Design the fixed half of a capacitive vacuum cell, 5 mm thick in all. An alumina diaphragm, 32 x 0.5 mm and free over 24 mm, closes its front and moves 0.018 mm at full scale, which should be 30 to 50% of the gap. A braze foil, 30 x 24 x 0.04 mm, joins them. Two equal capacitances are wanted, one that follows the bow and one that hardly does; printed electrodes are 0.008 mm thick. From the centre, headed pins of 0.6 mm wire (heads 1.1 x 0.3) pass through at x = 5, 9.3 and 12.2. At x = -7.5 the back takes a getter pill, 4 x 2 mm, under a 6.5 x 0.3 mm plug, open to the gap. A key 3.9 mm wide enters the back's edge 1.2 mm deep, from x = -14.7 outward. Yearly need: 2,000.

The gap has to come from ceramic, not from molten braze. A rim between 30.2 and 32 mm stands 0.06 mm proud; less two electrodes it leaves 0.044 mm, so full scale uses 41%. The rim also centres the foil.

Alumina matches the diaphragm and insulates the pins. Moats 0.3 mm deep part the front into a 14 mm disc, a ring from 16 to 21 mm and the joint's land. Disc and ring both have about 145 mm², or 29 pF. A 3.4 mm hollow in the middle lets the grinding wheel run out.

Pin seats are 0.6 mm deep, which sinks the heads 0.3 mm below the electrodes. The getter's 0.7 mm pump hole opens in the inner moat and costs no electrode area. The notch is 4 mm wide and 1.5 mm deep. Everything runs along the axis, so the blank can be dry-pressed and fired, then ground.

The model, in build123d:

```python
"""Cell base. Two moats part the underside into measuring electrode, reference electrode and the joint's land.
The diaphragm settles on the raised rim round them, so that ceramic sets the gap, and not the molten braze."""

from build123d import *

CELL_D = 32
FREE_D = 24
RIM_BORE = 30.2
CELL_T, DIAPHRAGM_T = 5, 0.5  # the diaphragm bows 0.018 at 2000 mbar and 0.027 at 3 bar
RIM_H = 0.06  # ground to within 0.002; less two electrodes of 0.008 it leaves a gap of 0.044
BASE_T = CELL_T - DIAPHRAGM_T - RIM_H
ELECTRODE_D, REFERENCE_BORE, REFERENCE_D, MOAT_DEPTH = 14, 16, 21, 0.3  # 29 pF each
RELIEF_D = 3.4  # the grinding wheel runs out in the middle
PIN_HOLE = 0.7
PIN_SEAT_D = 1.3
PIN_SEAT_DEPTH = 0.6
PIN_X = (5, 9.3, 12.2)  # to the measuring, reference and moving electrode
PUMP_HOLE, PUMP_X, PLUG_D, PLUG_T = 0.7, -7.5, 6.5, 0.3
GETTER_D = 4
GETTER_DEPTH = 2.4
SEAT_PLAY = 0.1
NOTCH_W, NOTCH_X, NOTCH_DEPTH = 4, -14.5, 1.5
UP = (Align.CENTER, Align.CENTER, Align.MIN)
INWARD = (Align.MAX, Align.CENTER)
stock = 0

with BuildPart() as base:
    with Locations((0, 0, -RIM_H - stock)):
        Cylinder(CELL_D / 2 + stock, RIM_H + BASE_T + 2 * stock, align=UP)
        Cylinder(RIM_BORE / 2 - stock, RIM_H, align=UP, mode=Mode.SUBTRACT)
    with BuildSketch():
        Circle(FREE_D / 2)
        Circle(REFERENCE_D / 2, mode=Mode.SUBTRACT)
        Circle(REFERENCE_BORE / 2)
        Circle(ELECTRODE_D / 2, mode=Mode.SUBTRACT)
        Circle(RELIEF_D / 2)
    extrude(amount=MOAT_DEPTH, both=True, mode=Mode.SUBTRACT)
    with Locations([Pos(x, 0, -stock) * Rot(180, 0, 0) for x in PIN_X]):
        CounterBoreHole(PIN_HOLE / 2, PIN_SEAT_D / 2, PIN_SEAT_DEPTH + stock)
    with Locations((PUMP_X, 0, BASE_T + stock)):  # the getter's pocket and the plug's seat
        CounterBoreHole(PUMP_HOLE / 2, GETTER_D / 2 + SEAT_PLAY, GETTER_DEPTH + stock)
        Hole(PLUG_D / 2 + SEAT_PLAY, PLUG_T + stock)
    with BuildSketch(Plane.XY.offset(BASE_T - NOTCH_DEPTH)), Locations((NOTCH_X, 0)):
        Rectangle(NOTCH_W, NOTCH_W, align=INWARD)
    extrude(amount=BASE_T, mode=Mode.SUBTRACT)

result = base.part
```
